A robot car's supply hangs under the right rear of its deck, which closes the box from above. Datum: deck underside, mid-axle; x left, y rearward, mm. 200 a year, no moulds.

Contents:
- cell holder 41 x 77 x 20.2, centred at (−49.9, 98.5), with 3.4 holes 20 ahead of and behind its middle
- protection board 30 x 9, behind the holder
- charger 37 x 18 x 1.2, which warms up; its USB type C socket overhangs by 1 and faces left
- rocker switch, body 19 x 12.7, 17 deep with tags, worked from the tail; deck ends at y 171
- three leads, two of 1.6 and one of 1.3, leaving forward and left, safe from pulling

Deck: M3 holes (−64.5, 146), (−39, 51); blind holes, 2.8 across and 1.6 deep, (−64.5, 141), (−36, 56).

Neighbours: deck edge x −73; drive housing right of x −47, up to y 55; caster post from x −24.5 behind y 141.5, that corner rounded to 4.5, and from x −4.5 behind y 133. Floor 44 below.

A crash throws the 0.12 kg contents forward with 35 N.

The holder sets the depth. With a 1.6 mm floor and 20.4 mm inside, the box is 22 mm deep, and the deck shuts the holder in with 0.2 mm to spare. Two 3.2 mm pegs enter its holes. Even if they take all 35 N, that is 2.2 MPa in shear.

I print it in PETG on its floor, with supports under the lugs and in the switch and plug openings. The plan is a 59 x 85 mm body with two bays. The tail bay runs to y 165, so the switch is in reach yet stays within the deck's edge. The side bay brings the charger's socket to the left wall. Low stops take the plug's push and pull, and slots in the bay's front and rear walls let heat out; their peaked tops print unsupported.

Two lugs with trapped nuts hang the box, and two pegs locate it. The leads leave through notches in the rim, after a tie through two slots in the inner wall.

The model, in build123d:

```python
"""Battery box. Origin: that of the deck, dropped to the box's underside."""

from build123d import *

BASE = (Align.CENTER, Align.CENTER, Align.MIN)
SIDES = (-1, 1)  # right, left
M3_CLEAR = 3.4
TRAP, TRAP_DEEP = (5.7, 5.4), 2  # hexagon pockets that the nuts are pressed into: flats at the mouth and at the floor
LEAD_IN = 0.4
POWER_D = 1.6
TIE_SLOT = (3, 1.6)
TYRE_D = 65
AXLE_Z = TYRE_D / 2
CASE_H = 22.4
DECK_Z = AXLE_Z + CASE_H / 2 + 0.5
EAR_R = 4.5
EAR_T = 5  # lugs of all that hangs under the deck
LUG_NUT_Z = DECK_Z - EAR_T + TRAP_DEEP
PILOT_D = 2.4
PILOT_H = 1.2
BOX_X, BOX_Y, BOX_H, BOX_WALL = (-72.5, -13.5), (56, 141), 22, 1.6
BOX_MIDDLE = sum(BOX_X) / 2
TAIL_W, TAIL_Y, NECK_R = 35, 165, 5  # tail bay, which brings the switch to the deck's rear edge
SIDE_X, SIDE_Y, VENT, VENT_PITCH = 12.5, (107, 129), (2, 8), 5  # side bay for the charger
BOX_ROOMS = [(BOX_X, BOX_Y), ((BOX_MIDDLE - TAIL_W / 2, BOX_MIDDLE + TAIL_W / 2), (SIDE_Y[1], TAIL_Y)), ((BOX_MIDDLE, SIDE_X), SIDE_Y)]
BOX_EARS, BOX_KEY = [(-64.5, 146), (-39, 51)], 3  # the front peg stands aside, so that the box fits one way only
BOX_PILOTS = [(BOX_EARS[0][0], BOX_Y[1]), (BOX_EARS[1][0] + BOX_KEY, BOX_Y[0])]
BOX_FLOOR = DECK_Z - BOX_H + BOX_WALL
BOX_NOTCH, BOX_NOTCH_X, VIN_NOTCH, VIN_NOTCH_Y, BOX_TIE_Y, TIED = (6, 6), -22.2, (6, 4), 67, 74, 3  # for the three supply leads
BOX_TIE_Z = DECK_Z - TIE_SLOT[1] - TIED * POWER_D / 2
HOLDER_AT = (-49.9, 98.5)
HOLDER_HOLES = 20
HOLDER_SEAT = 2
HOLDER_PEG = 3.2
SWITCH_Z = DECK_Z - BOX_H / 2
SWITCH_BODY = (12.7, 19, 11)
PANEL_PLAY = 0.3
CHARGER, CHARGER_PLAY, CHARGER_STOP = (37, 18, 1.2), 0.2, (2.6, 3)  # its stops (width, height)
USB_C, USB_C_OUT, USB_C_PLUG = (7.35, 8.94, 3.26), 1, (13, 6.8)  # USB type C: shell, its overhang, opening for the plug's body
CHARGER_AT = (SIDE_X - BOX_WALL - CHARGER_PLAY - USB_C_OUT, sum(SIDE_Y) / 2, BOX_FLOOR)


def row(count, pitch):
    """Places of a centred row."""
    return [(k - (count - 1) / 2) * pitch for k in range(count)]


HOLDER_PEGS = [(HOLDER_AT[0], HOLDER_AT[1] + s * HOLDER_HOLES) for s in SIDES]


def across(x):
    """The plane square to the axle at x; its own x is the product's y."""
    return Plane.YZ.offset(x)


def along(y):
    """The plane square to the y axis at y, facing the tail; its own x points right."""
    return Plane(origin=(0, y, 0), x_dir=(-1, 0, 0), z_dir=(0, 1, 0))


def nut_trap():
    """A pocket that grips a lock nut and keeps it from turning. Origin: on its floor; it opens toward -z."""
    with BuildPart() as trap:
        for z, flats in zip((-TRAP_DEEP, 0), TRAP):
            with BuildSketch(Plane.XY.offset(z)):
                RegularPolygon(flats / 2, 6, major_radius=False)
        loft()
    return trap.part


def box_plan(wall=0):
    """Outline of the box and its two bays; with a wall, the room inside."""
    with BuildSketch() as plan:
        for xs, ys in BOX_ROOMS:
            with Locations((sum(xs) / 2, sum(ys) / 2)):
                Rectangle(xs[1] - xs[0] - 2 * wall, ys[1] - ys[0] - 2 * wall)
        neck, *corners = plan.vertices().sort_by_distance((BOX_MIDDLE + TAIL_W / 2, BOX_Y[1], 0))
        fillet(neck, NECK_R + wall)
        if not wall:
            fillet(corners, 1)
    return plan.sketch


outline, room, trap = box_plan(), box_plan(BOX_WALL), nut_trap()
drop = BOX_H - DECK_Z
with BuildPart() as box:
    extrude(outline, amount=BOX_H)
    chamfer(box.edges().group_by(Axis.Z)[0], LEAD_IN)
    with BuildSketch(Plane.XY.offset(BOX_H - EAR_T)):
        for ear, wall in zip(BOX_EARS, BOX_Y[::-1]):
            SlotCenterPoint((ear[0], wall), ear, 2 * EAR_R)
        with Locations(BOX_EARS):
            Circle(M3_CLEAR / 2, mode=Mode.SUBTRACT)
    extrude(amount=EAR_T)
    with Locations([(x, y, LUG_NUT_Z + drop) for x, y in BOX_EARS]):
        add(trap, mode=Mode.SUBTRACT)
    extrude(Pos(0, 0, BOX_WALL) * room, amount=BOX_H, mode=Mode.SUBTRACT)

    # Ways for the leads, and slots for their tie
    with Locations((BOX_NOTCH_X, BOX_Y[0], BOX_H)):
        Box(BOX_NOTCH[0], 4 * BOX_WALL, 2 * BOX_NOTCH[1], mode=Mode.SUBTRACT)
    with BuildSketch(across(BOX_X[1])):
        with Locations((VIN_NOTCH_Y, BOX_H)):
            Rectangle(VIN_NOTCH[0], 2 * VIN_NOTCH[1])
        with Locations([(BOX_TIE_Y, BOX_TIE_Z + drop + z) for z in row(2, TIED * POWER_D + TIE_SLOT[1])]):
            Rectangle(*TIE_SLOT)
    extrude(amount=-BOX_WALL, mode=Mode.SUBTRACT)

    with Locations((BOX_MIDDLE, TAIL_Y, SWITCH_Z + drop)):  # panel hole of a KCD1 rocker switch
        Box(SWITCH_BODY[1] + PANEL_PLAY, 2 * BOX_WALL, SWITCH_BODY[0] + PANEL_PLAY, mode=Mode.SUBTRACT)

    # Stops for the charger, which take the plug's push and pull; opening for a USB type C plug, and vents
    _, y, z = CHARGER_AT
    length, width = CHARGER[0] + 2 * CHARGER_PLAY + USB_C_OUT, SIDE_Y[1] - SIDE_Y[0] - 2 * BOX_WALL
    behind = (Align.MAX, Align.CENTER, Align.MIN)
    with Locations((SIDE_X - BOX_WALL, y, BOX_WALL)):
        with Locations((-length, 0)):
            Box(BOX_WALL, width, CHARGER_STOP[1], align=behind)
        with Locations([(0, v) for v in row(2, width - CHARGER_STOP[0])]):
            Box(USB_C_OUT, *CHARGER_STOP, align=behind)
    with BuildSketch(across(SIDE_X)):
        with Locations((y, z + drop + CHARGER[2] + USB_C[2] / 2)):
            RectangleRounded(*USB_C_PLUG, 2)
    extrude(amount=-BOX_WALL, mode=Mode.SUBTRACT)
    with BuildSketch(along(y)):
        with Locations([(v - (BOX_X[1] + SIDE_X) / 2, BOX_H - VENT[1]) for v in row(4, VENT_PITCH)]):
            Rectangle(*VENT)
            with Locations((0, VENT[1] / 2)):
                RegularPolygon(VENT[0] / 2, 4)
    extrude(amount=width, both=True, mode=Mode.SUBTRACT)

    with Locations([(x, y, BOX_WALL) for x, y in HOLDER_PEGS]):
        Cylinder(HOLDER_PEG / 2, HOLDER_SEAT + LEAD_IN, align=BASE)
    chamfer(box.edges(Select.LAST).group_by(Axis.Z)[-1], LEAD_IN)
    with Locations([(x, y, BOX_H) for x, y in BOX_PILOTS]):
        Cylinder(PILOT_D / 2, PILOT_H, align=BASE)
    chamfer(box.edges().group_by(Axis.Z)[-1], LEAD_IN)

result = box.part
```
